- Supports a wire feeder on top of a robot's elbow.
- Datum: the front thread in the elbow's pad; y runs back along the pad's middle.
- Pad: flat, 110 × 44 mm, with M6 threads at y 0 and 40.
- Feeder: floor holes for M6 bolts at y −22 and 62, put in from above, inside the box.
- The floor overhangs the pad on both sides. It must stand at least 30 mm above the pad, so that fittings under it can be reached.
- The feeder weighs 6 kg, centred about 75 mm above its floor and 55 mm to one side, and is tipped and swung by the arm.
- 400 a year, in a dusty workshop.

The part is a spacer with two bolted faces. Square steel tube gives both from stock: 40 × 40 × 3 mm, sawn to 108 mm, drilled in a jig and zinc plated. The height exceeds the 30 mm asked.

The two screw patterns don't coincide, which makes assembly simple. The pad screws go through the lower wall at y 0 and 40. Above each, a 12 mm hole in the upper wall lets the 10 mm head and its key pass.

The feeder's bolts come down through the upper wall. They stand 12 mm from the tube's open ends, where a nut can be held from outside.

Tipped on end, the feeder loads the pad screws with 6 × 9.81 × 0.115 = 6.8 N m, or about 170 N on a screw at 40 mm spacing. Swung sideways it loads them more, as they stand in one row. At an assumed 2 g the swing gives 2 × 6.8 = 13.6 N m, and the feeder's offset adds 6 × 9.81 × 0.055 = 3.2 N m. From the screws to the edge of the tube's flat the lever is 15.5 mm, so 16.8 N m puts about 540 N on each of the two. Half of that moment bends the lower wall. With some 33 mm of its length working at each screw, the stress is 8,400 / (66 × 3² / 6) = 85 N/mm², where mild steel yields at 235. Walls of 3 mm carry that easily.

CAD program (OpenSCAD, mm):

```openscad
// Feeder rail. The pad's face lies at z = -20 here, and its front thread, the brief's datum, at y = -72.

$fn = 96;

FEEDER_PAD_SCREWS = [-72, -32];
RAIL = 40;
RAIL_WALL = 3;
RAIL_FRONT = -106;
RAIL_LONG = 108;
FEEDER_BOLTS = [-94, -10];
CLEAR_M6 = 6.6;
KEY_WAY = 12;
eps = 0.01;

module rounded_square(size, r) {
    offset(r = r) square(size - 2 * r, center = true);
}

// Holes along y through the wall whose lower face lies at z.
module holes(points, d, z) {
    for (y = points)
        translate([0, y, z - eps])
            cylinder(d = d, h = RAIL_WALL + 2 * eps);
}

module rail() {
    difference() {
        translate([0, RAIL_FRONT + RAIL_LONG, 0])
            rotate([90, 0, 0])
                linear_extrude(RAIL_LONG)
                    difference() {
                        rounded_square(RAIL, RAIL_WALL + 1.5);
                        rounded_square(RAIL - 2 * RAIL_WALL, 1.5);
                    }

        // pad screws
        holes(FEEDER_PAD_SCREWS, CLEAR_M6, -RAIL / 2);
        // way for the key
        holes(FEEDER_PAD_SCREWS, KEY_WAY, RAIL / 2 - RAIL_WALL);
        // feeder bolts
        holes(FEEDER_BOLTS, CLEAR_M6, RAIL / 2 - RAIL_WALL);
    }
}

rail();
```
